The return pulley of a belt axis needs a rotating axle that carries up to 1406 N of belt load at 1200 rpm. Measured from the pulley's middle, the 27 mm long pulley has a 10 mm bore and an M3 set screw at its centre, and a 10 x 22 x 6 mm ball bearing sits against each end of it, its inner ring 13.8 mm across. The axle goes in from the side where the housing has a 17 mm opening; the other side is open to 22 mm. Neither end may stand beyond the housing's faces, 22.5 mm from the middle. It stays visible in a dry machine hall, and the shop needs 400 a year.

Taking the 1406 N as a point load midway between bearings 33 mm apart gives 11.6 Nm. At the 9.4 mm waist that is 142 MPa, against a yield of about 240 MPa for stainless 303. The bending reverses every turn, so fatigue is to be tested. The steel's visible end needs no plating.

A head at one end and a retaining ring at the other hold the bearings and pulley together as one stack. The head is 13.5 mm across, so it passes the 17 mm opening and presses on the inner ring only. It is 2.5 mm thick and ends 0.5 mm inside the housing's face.

The journal is ground to 10.004 mm, tight in the bearings and a push fit in the pulley. The 4 mm long waist takes the set screw's point, so any burr stays below the ground surface and the axle can still be drawn out. The head has a small centre.

The part in build123d (millimetres):

```python
"""Idler axle."""

from build123d import *

LEAD_IN = 0.3
PULLEY_L = 27
BEARING_W = 6
JOURNAL_D, JOURNAL_END = 10.004, 22  # 10 k5: tight in the bearings, a push fit in the pulleys' H7 bores
WAIST_D = 9.4
WAIST_L = 4
RING_GROOVE_D = 9.6
RING_GROOVE_W = 1.1
HUB_D, HUB_T, HUB_CENTRE_D = 13.5, 2.5, 4  # the idler axle's head
SEAT_W = PULLEY_L + 2 * BEARING_W
ON_BASE = (Align.CENTER, Align.CENTER, Align.MIN)
HANGING = (Align.CENTER, Align.CENTER, Align.MAX)


def turned(points):
    """A round body about z from its outline of (diameter, z) points."""
    with BuildPart() as body:
        with BuildSketch(Plane.XZ):
            Polygon(*[(d / 2, z) for d, z in points], align=None)
        revolve(axis=Axis.Z)
    return body.part


def shaft_groove(diameter, width):
    return turned([(diameter, -width / 2), (JOURNAL_D + 1, -width / 2), (JOURNAL_D + 1, width / 2), (diameter, width / 2)])


groove, waist = shaft_groove(RING_GROOVE_D, RING_GROOVE_W), shaft_groove(WAIST_D, WAIST_L)
with BuildPart() as axle:
    with Locations((0, 0, SEAT_W / 2)):
        Cylinder(JOURNAL_D / 2, SEAT_W / 2 + JOURNAL_END, align=HANGING)
        Cylinder(HUB_D / 2, HUB_T, align=ON_BASE)
    ends = axle.edges().filter_by(GeomType.CIRCLE).sort_by(Axis.Z)
    chamfer([ends[0], ends[-1]], LEAD_IN)
    add(waist, mode=Mode.SUBTRACT)
    with Locations((0, 0, -(SEAT_W + RING_GROOVE_W) / 2)):
        add(groove, mode=Mode.SUBTRACT)
    with Locations((0, 0, SEAT_W / 2 + HUB_T)):
        Cone(0, HUB_CENTRE_D / 2, HUB_CENTRE_D / 2, align=HANGING, mode=Mode.SUBTRACT)

result = axle.part
```
